A lamp panel under a tractor's front wing needs something to stand on. It has three M8 studs that point fore and aft. The only support nearby is the front end of a 30 mm square steel tube, which also runs fore and aft. Seen from the front and measured from the tube's centre, the studs lie 90 mm inward and 87 mm down, 80 mm outward and 87 mm down, and 55 mm inward and 130 mm down. Each is clamped between two nuts, 13 mm across flats. The panel weighs under 1 kg, but someone may lean on it with 200 N. Mud and wash water reach the place. The left and right sides are mirror images, and together they need 20 pieces a year.

All three studs are parallel and can share one plane, so a flat plate across the tube's end does the job with no bend. Turned over, the same plate serves the other side. It is laser-cut from 5 mm S355 and welded to the tube.

The outline runs round the three holes and narrows upward to the tube. It stands at least 3 mm proud of the tube at the sides and 2 mm at the top, which leaves a ledge for the weld. The holes are 9 mm. The nearest edge is 13.5 mm from a hole's centre, so every nut sits fully on the plate.

A 200 N push on the lowest stud acts 115 mm below the tube. Counting only the 30 mm of width that the tube holds, the plate sees 23,000 / (30 × 25 / 6) = 184 MPa, about half of what S355 takes. Corners are rounded to 8 mm, so that they don't cut hands or hold mud.

The model, in build123d:

```python
"""Wing tab for the tractor's own left side, drawn as seen from the front. X runs outward from the tractor's middle and Y up from the ground, so the tube's centre lies at (560, 1155). The face on Z = 0 meets the tube's end."""

from build123d import *

CLEAR = {3: 3.4, 4: 4.5, 5: 5.5, 6: 6.6, 8: 9, 10: 11, 12: 13.5, 14: 15.5, 16: 17.5, 24: 26}  # ISO 273
TUBE = 30
STRINGER_Z = 1125
WING_RAIL_X = 560
WING_RAIL_Z = STRINGER_Z + TUBE
TAB = 5
WING_TAB_HOLES = [(470, 1068), (640, 1068), (505, 1025)]


def lines(*points):
    return [[a, b] for a, b in zip(points, points[1:] + points[:1])]


def pierce(points, d):
    """Holes in the sketch at hand."""
    with Locations(*points):
        Circle(d / 2, mode=Mode.SUBTRACT)


def profiled(outline, r, thickness, holes=()):
    """A plate cut to a polygon with rounded corners."""
    with BuildPart() as part:
        with BuildSketch() as sketch:
            clockwise = sum((b[0] - a[0]) * (b[1] + a[1]) for a, b in lines(*outline)) > 0
            Polygon(*[p[:2] for p in (outline[::-1] if clockwise else outline)], align=None)
            for x, y, *own in outline:
                if (own or [r])[0]:
                    fillet(sketch.vertices().sort_by_distance((x, y, 0))[0], (own or [r])[0])
            for points, d in holes:
                pierce(points, d)
        extrude(amount=thickness)
    return part.part


x, z = WING_RAIL_X, WING_RAIL_Z + 17

result = profiled([(x - 18, z), (450, 1075), (490, 1009), (525, 1009), (658, 1052), (658, 1080), (x + 18, z)], 8, TAB, [(WING_TAB_HOLES, CLEAR[8])])
```
